A signal lamp inside a tiny potted switch has to be seen from outside through an opening in its polyamide case, and this piece closes that opening before liquid resin is poured behind it. At the outer face the opening measures 3.1 x 2.1 mm with 0.6 mm corners, and its sides close in by 3° going down; the lamp's top lies 1.2 mm below the face, and nothing may stand proud. Yearly need is 40,000, for indoor use at up to 45 °C.

The piece must pass light and keep resin in, so I mould a solid plug in amber polycarbonate, which is clear and tough.

Its outline is 3.04 x 2.04 mm with 0.57 mm corners, which gives the adhesive 0.03 mm all round, and its sides taper by the same 3° as the opening's. The equal taper keeps the joint even and serves as mould draft, but it can't be trusted to stop the plug flush with the outer face. A plug of the opening's own size has no gap for adhesive, and at 3° an outline 0.02 mm too large leaves it 0.19 mm proud, while one 0.02 mm too small lets it sink as far, almost onto the lamp. With the gap, the plug is free to sink right onto the lamp, so a flat suction tool that rests on the case holds it flush until the adhesive grips.

At 1 mm thick it leaves 0.2 mm above the lamp. A thicker plug would soon touch it; a much thinner one would have little side wall to bond.

The gate and ejector go on the hidden underside, beside the lamp, so the visible face and the bonded sides stay clean. The resin later covers the gate mark.

The model, in CadQuery:

```python
"""Lamp window. Z points out of the case; the outer face lies at z = 2.3, with its middle at x = 9.5."""

import cadquery as cq

RIDGE_TOP = 2.3
WINDOW_X, WINDOW_L, WINDOW_W, WINDOW_R = 9.5, 3.1, 2.1, 0.6  # the opening in the case
GLUE_GAP = 0.03  # all round; a tool on the case holds the plug flush
WINDOW_T, WINDOW_DRAFT = 1, 3
depth = WINDOW_T

outline = (
    cq.Sketch()
    .rect(WINDOW_L - 2 * GLUE_GAP, WINDOW_W - 2 * GLUE_GAP)
    .vertices()
    .fillet(WINDOW_R - GLUE_GAP)
)

window = (
    cq.Workplane(cq.Plane((WINDOW_X, 0, RIDGE_TOP), (1, 0, 0), (0, 0, -1)))
    .placeSketch(outline)
    .extrude(depth, taper=WINDOW_DRAFT)
)

result = window
```
